- Seals the lid over the mirrors of a laser welding head against fume.
- Datum: the tool axis; x right, z up, seen on the body's flat front.
- Opening to seal: two joined rectangles with 10 mm corners, x −46 to 72 by z −62 to 46, and x 40 to 81 by z −42 to 24.
- Lid screws, M3: x = −32, 14 and 60 at both z = −67 and 51; also (−50, −36), (−50, 20), (84.5, −30) and (84.5, 12).
- Two 9.5 mm screw wells at (80, −50) and (80, 32) stay open, outside the seal.
- A wiring room begins left of x = −54 and stays open.
- The plate above has a hollow from z −70.9 to 54.9, ending at x = 87.9. M3 screws at (83, −67) and (83, 51) lie outside it.
- Warm, near stray laser light; no outgassing onto optics. 200 a year.

The seal has to run round an irregular opening and between screws, so it is a flat sheet gasket. An O-ring groove would not fit on the right, where two screw holes stand 1.8 mm from the opening.

FKM stands warmth and gives off little that could settle on a mirror. The sheet is 1.2 mm thick and is squeezed to 1 mm.

The outline runs from x = −54 to 87.5, from the wiring room's edge to just inside the hollow above. Its right-hand corners are cut back round the neighbouring screws. The two wells are 9.5 mm holes in the sheet with 3.25 mm of rubber between them and the opening, so the head can be unbolted with its optics shut.

The weak places are the two screws at x = 84.5, with 1.8 mm of rubber toward the opening. The lid clamps hardest right there.

Water jet cutting makes all edges in one pass from a drawing, with no die for 200 a year. A laser must not cut this sheet: burnt FKM gives off poisonous hydrogen fluoride, and leaves soot on the edges that face the mirrors.

CAD program (CadQuery, mm):

```python
"""Optics gasket."""

import math
import cadquery as cq

GASKET_FREE = 1.2  # rubber sheet, as cut
CLEAR = {3: 3.4, 4: 4.5, 5: 5.5, 6: 6.6, 8: 9, 10: 11, 12: 13.5, 16: 18}
ORIGIN = (0, 0)


def polar(r, angle, spot=ORIGIN):
    return spot[0] + r * math.cos(math.radians(angle)), spot[1] + r * math.sin(math.radians(angle))


def band(plane, outline):
    """The wire around an outline: arcs about its corners (a, b, radius), joined by tangents."""
    pairs = list(zip(outline, outline[1:] + outline[:1]))
    normals = [math.degrees(math.atan2(q[1] - p[1], q[0] - p[0]) - math.acos((p[2] - q[2]) / math.dist(p[:2], q[:2]))) for p, q in pairs]
    wire = plane.moveTo(*polar(outline[-1][2], normals[-1], outline[-1]))
    for p, before, after in zip(outline, normals[-1:] + normals, normals):
        turn = (after - before) % 360
        wire = wire.lineTo(*polar(p[2], before, p))
        wire = wire.threePointArc(polar(p[2], before + turn / 2, p), polar(p[2], after, p))
    return wire.close()


def room(plane, a0, a1, b0, b1, r):
    """A rectangular opening with rounded corners."""
    return plane.center((a0 + a1) / 2, (b0 + b1) / 2).rect(a1 - a0, b1 - b0).extrude(GASKET_FREE).edges("|Y").fillet(r)


HEAD_X, HEAD_BOTTOM, HEAD_TOP = 90, -73, 57
HEAD_FRONT = -135.5
TIE_SPOTS = [(80, z) for z in (-50, 32)]
TIE_WELL_D = 9.5
HEAD_ROOF = HEAD_TOP - 11
HEAD_FLOOR = HEAD_BOTTOM + 11
MIRROR_WALL = HEAD_X - 9
BETWEEN_TIES = (-42, 24)
OPTICS_ROOM = [(-46, 72, HEAD_FLOOR, HEAD_ROOF), (40, MIRROR_WALL, *BETWEEN_TIES)]
OPTICS_SPOTS = [*((x, z) for x in (-32, 14, 60) for z in (-67, 51)), (-50, -36), (-50, 20), (84.5, -30), (84.5, 12)]
OPTICS_SIDE = [(66, -61.5, 9), (80, -51, 7.5), (80, 35, 7.5), (66, 45.5, 9)]  # clear of the face plate's screws
OPTICS_GASKET = [(-50, -66.5, 4), *OPTICS_SIDE, (-50, 50.5, 4)]

front = cq.Workplane("XZ", origin=(0, HEAD_FRONT, 0))

result = band(front, OPTICS_GASKET).extrude(GASKET_FREE)
for sides in OPTICS_ROOM:
    result = result.cut(room(front, *sides, 10))
result = result.cut(front.pushPoints(OPTICS_SPOTS).circle(CLEAR[3] / 2).extrude(GASKET_FREE))
result = result.cut(front.pushPoints(TIE_SPOTS).circle(TIE_WELL_D / 2).extrude(GASKET_FREE))
```
